Needed: 400 a year of an arm that holds a guide roller against a stiffener's web, at one end of a small welding carriage.

Measured from the carriage's middle toward the web ("out"), from its end face, and up from the plate:
- Two M5 screws in the end face, 22 and 54 mm out, 22 mm up.
- The roller is 30 mm across, with an upright axis 136 mm out and 16 mm behind the end face. Its top is 23.7 mm up. Its pin has an 8 mm seat above the roller and ends below in a skid, 3 mm off the plate.
- The roller must be adjustable 22 mm further out.
- A sheet guard behind the end face reaches 100.5 mm out.
- A crank and its hand lever turn above the arm, down to 35 mm up. A switch cover begins 17 mm past the middle, on the side away from the web.
- If the carriage leans, the skid carries up to 65 N. It must stay off the plate otherwise.

The roller sits behind the end face but beyond the guard, so the arm runs along the face and hooks back round the guard's corner. A356, sand cast and parted under the head, gives that shape in one piece.

The bar is 12 mm thick and lies from 13 to 34 mm up, 1 mm under the hand lever. One slot, 5.2 mm wide, takes both screws; its ends stop the arm at 0 and 22 mm. An M5 thread may be only 4.83 mm across. With the screws eased, that gives up to 0.37 mm of play over their 32 mm spacing and lets the roller droop up to 1.4 mm when it is fully out, so the skid stays clear.

Leaning gives 65 N × 104 mm = 6.8 N m at the outer screw. The slotted bar has about 800 mm³ there, so 8.5 MPa.

The head is 14 mm high and reamed right through for the pressed pin. Besides the slot, only the seat and the screw face are milled, both square to it.

The part in CadQuery (millimetres):

```python
"""Far guide arm.

x and y start at the carriage's middle: "out" toward the web is -x, and the end face lies at y = 107. z is up from the plate.
"""

from math import radians, tan

import cadquery as cq

STOCK = 1.5  # on faces that are milled; their square edges are broken 0.3 or tumbled, and drawn sharp
LEAD_IN = 0.5
HALF_LENGTH = 107
GUIDE_T, GUIDE_Z, GUIDE_HEAD_Z, GUIDE_TAIL = 12, (13, 34), (24, 38), 9
GUIDE_SCREW_X, GUIDE_SCREW_Z, GUIDE_TRAVEL = (-54, -22), 22, 22
ROLLER_X = -136
ROLLER_Y = 91
FAR = 700


def outline(corners):
    """A closed sketch through corners (a, b) or (a, b, radius)."""
    points = [c[:2] for c in corners]
    sketch = cq.Sketch().polygon([*points, points[0]])
    for a, b, radius in (c for c in corners if len(c) > 2):
        sketch = sketch.vertices(cq.selectors.NearestToPointSelector((a, b, 0))).fillet(radius).reset()
    return sketch


def drafted(sketch, z, depth, taper):
    """A solid drawn down from a sketch at z with draft."""
    root = sketch.faces().val().outerWire().moved(cq.Location((0, 0, z)))
    tip = root.offset2D(-depth * tan(radians(taper)), "intersection")[0].moved(cq.Location((0, 0, -depth)))
    return cq.Workplane(obj=cq.Solid.makeLoft([root, tip]))


GUIDE_SEAT_X, GUIDE_SLOT = -106, 5.2
GUIDE_SLOT_X = (GUIDE_SCREW_X[0] + 0.08, GUIDE_SCREW_X[1] + GUIDE_TRAVEL - 0.08)
ROLLER_PIN_SEAT = 8


def guide_casting():
    """The far guide arm as cast, parted under its head."""
    inner, outer, parting = HALF_LENGTH - STOCK - 0.5, HALF_LENGTH + GUIDE_T + STOCK + 0.5, GUIDE_HEAD_Z[0]
    plan = [(GUIDE_TAIL, inner, 5), (GUIDE_TAIL, outer, 5), (-146, outer, 8), (-150, ROLLER_Y + 1, 40), (-143, 71, 9), (-124, 71, 7), (-119, inner, 7)]
    keel = [*plan[:3], (-146, HALF_LENGTH + 0.5, 2), (-120, HALF_LENGTH + 0.5), (-110, inner)]
    top = GUIDE_HEAD_Z[1]
    side = [(-160, GUIDE_HEAD_Z[0] - 3), (-146, GUIDE_HEAD_Z[0] - 3), (-132, GUIDE_Z[0], 14), (20, GUIDE_Z[0]), (20, GUIDE_Z[1] - 9), (-12, GUIDE_Z[1], 10), (-90, GUIDE_Z[1], 100),
            (-114, top, 40), (-160, top)]
    dome = [(60, 0), (2 * HALF_LENGTH, 0), (2 * HALF_LENGTH, top), (ROLLER_Y - 7, top, 25), (60, top - 8)]
    guide = (
        cq.Workplane("XY", origin=(0, 0, parting))
        .placeSketch(outline(plan))
        .extrude(top - parting + 0.5, taper=3)
        .union(drafted(outline(keel), parting, parting - GUIDE_Z[0] + 0.5, 2))
        .intersect(cq.Workplane("XZ").placeSketch(outline(side)).extrude(-2 * HALF_LENGTH))
        .intersect(cq.Workplane("YZ", origin=(-FAR, 0, 0)).placeSketch(outline(dome)).extrude(2 * FAR))
    )
    tops = guide.faces().filter(lambda face: face.normalAt().z > 0.5)
    edges = [edge for face in tops.vals() for edge in face.Edges()]
    rim = [edge for edge in edges if sum(edge.isSame(other) for other in edges) == 1]
    return guide.newObject(rim).fillet(4)


def make_far_guide():
    end_face = cq.Workplane("XY", origin=(-FAR, HALF_LENGTH + GUIDE_T, -FAR)).box(2 * FAR, FAR, 2 * FAR, centered=False)
    seat = cq.Workplane("XY", origin=(GUIDE_SEAT_X, 0, -FAR)).box(FAR, HALF_LENGTH, 2 * FAR, centered=False)
    slot = (
        cq.Workplane("XZ", origin=(sum(GUIDE_SLOT_X) / 2, HALF_LENGTH, GUIDE_SCREW_Z))
        .slot2D(GUIDE_SLOT_X[1] - GUIDE_SLOT_X[0] + GUIDE_SLOT, GUIDE_SLOT)
        .extrude(-GUIDE_T)
    )
    return (
        guide_casting()
        .cut(end_face)
        .cut(seat)
        .cut(slot)
        # roller pin
        .copyWorkplane(cq.Workplane("YX", origin=(ROLLER_X, ROLLER_Y, GUIDE_HEAD_Z[0])))
        .cskHole(ROLLER_PIN_SEAT, ROLLER_PIN_SEAT + LEAD_IN, 90)
    )


result = make_far_guide()
```
